We need a front panel for the cooling bay of a benchtop centrifuge, fixed to a flat 3 mm steel wall through four 5.5 mm holes that M4 screws enter from behind. In mm from the rotor's axis (x right, y back) and the bench (z), the wall's face is at y −282 and the holes are at x 305 and 432, z 45 and 295; the machine's main front cover ends at x 283 on the left, and on the right a 3 mm thick side cover, outside at x 459 and up to z 326 on top, ends against the panel's back edge and shouldn't show its cut end. The panel carries no load, may come forward to y −370, is wiped with 70% ethanol and is made 3,000 times a year.

With no load to carry, this is a shell that must look clean and keep its shape. Injection moulding in PC-ABS V0 with a 3 mm wall gives that, and lacquer covers the surface. The mould opens forwards, with 0.6° of draft on the sides.

The front bows out to about 71 mm from the wall. The curve stiffens a face that, at 178 × 313 mm, would drum if it were flat.

On the left a 1.5 mm gap keeps the panel off the main cover. On the right its edge bows out to x 463 at mid-height, up to 4 mm beyond the side cover, and so hides that cover's end. The top is level with the side cover at z 326, and the bottom stays 13 mm above the bench.

Four bosses about 45 mm long reach back to the wall for threaded inserts, so no screw shows. Each is 10 mm across and cored down to the skin, because a solid post would leave a sink mark on the face. Coring alone isn't enough: where a boss meets the skin its own wall is about 3.2 mm thick, against the 1.8 mm (60% of the 3 mm skin) that keeps sink from showing, so on a plain skin four rings would be likely to show through the lacquer. The skin is therefore thinned from inside to 2 mm, both at the end of each core and in a ring 3 mm wide round each boss. The largest ball that fits into the lump where they meet is then 2 + 3.2²/(4 × 2) = 3.3 mm across, the same as a 1.8 mm boss wall would give on the full skin, 3 + 1.8²/(4 × 3) = 3.3 mm; without the thinning it would be 3.9 mm.

The model, in CadQuery:

```python
"""Bay front."""

from math import radians, tan
import cadquery as cq

FRONT = -282
WALL, DRAFT = 3, 0.6
THIN = 2  # the skin at the bosses
BAY_LEFT = 284.5
BAY_RIGHT = 463
SKIRT = 13
WAIST, TUCK_LOW, TUCK_HIGH = 165, 4, 2  # the right edge bows out at the waist
CHEEK = 341
BAY_TOP = 326
BAY_BOSSES = [(x, z) for x in (305, 432) for z in (45, 295)]


def outline(workplane, points):
    """A closed profile through corners (x, y) or (x, y, radius), the first one sharp."""
    profile = workplane.moveTo(*points[0][:2])
    for before, point, after in zip(points, points[1:], points[2:] + points[:1]):
        if len(point) == 2:
            profile = profile.lineTo(*point)
            continue
        x, y, radius = point
        corner = cq.Vector(x, y)
        back = (cq.Vector(*before[:2]) - corner).normalized()
        ahead = (cq.Vector(*after[:2]) - corner).normalized()
        reach = radius / tan(back.getAngle(ahead) / 2)
        start, end = corner + back * reach, corner + ahead * reach
        profile = profile.lineTo(start.x, start.y).tangentArcPoint(
            (end.x, end.y), relative=False
        )
    return profile.close()


def tapered_rods(d, y, length, taper):
    """Round posts from y towards the front; a taper narrows them."""
    end = d / 2 - length * tan(radians(taper))
    return cq.Compound.makeCompound(
        [
            cq.Solid.makeCone(d / 2, end, length, cq.Vector(x, y, z), cq.Vector(0, -1, 0))
            for x, z in BAY_BOSSES
        ]
    )


def bay_form(t):
    """The cooling bay's front as a solid, t inside its skin."""
    side = [
        (FRONT, -20),
        (FRONT, BAY_TOP - t),
        (-324 + t, BAY_TOP - 0.5 - t, 13 - t),
        (-356 + t, 150, 130 - t),
        (t - 310, -20),
    ]
    front = [
        (BAY_LEFT + t, CHEEK),
        (BAY_LEFT + t, SKIRT + t),
        (BAY_RIGHT - TUCK_LOW - t, SKIRT + t),
        (BAY_RIGHT - t, WAIST, 2000),
        (BAY_RIGHT - TUCK_HIGH - t, CHEEK),
    ]
    outer = outline(cq.Workplane("XZ", origin=(0, FRONT, 0)), front).extrude(
        400 + FRONT, taper=DRAFT
    )
    # the chamfer runs 14 along the skin and 8 into the end face
    return (
        outline(cq.Workplane("YZ", origin=(BAY_LEFT, 0, 0)), side)
        .extrude(BAY_RIGHT + 1 - t / 3 - BAY_LEFT, clean=False)
        .faces(">X")
        .edges()
        .filter(lambda e: e.Center().y < FRONT - 1 and e.Center().z > 0)
        .chamfer(14, 8)
        .intersect(outer)
    )


pilot_holes = (
    cq.Workplane("XZ", origin=(0, FRONT, 0))
    .pushPoints(BAY_BOSSES)
    .circle(5 / 2)
    .extrude(9)
)
bosses = (
    cq.Workplane(obj=tapered_rods(10, FRONT, 90, -0.5))
    .intersect(bay_form(WALL / 2))
    .cut(pilot_holes)
    .cut(cq.Workplane(obj=tapered_rods(5, FRONT - 9, 80, 0.5)))
)
# thins the skin at each boss and for 3 round it, so that no sink mark shows
thinning = cq.Workplane(obj=tapered_rods(17.6, FRONT, 90, 0.5)).intersect(
    bay_form(0).translate((0, THIN, 0))
)
shell = bay_form(0).cut(bay_form(WALL)).cut(thinning).union(bosses)

result = shell
```
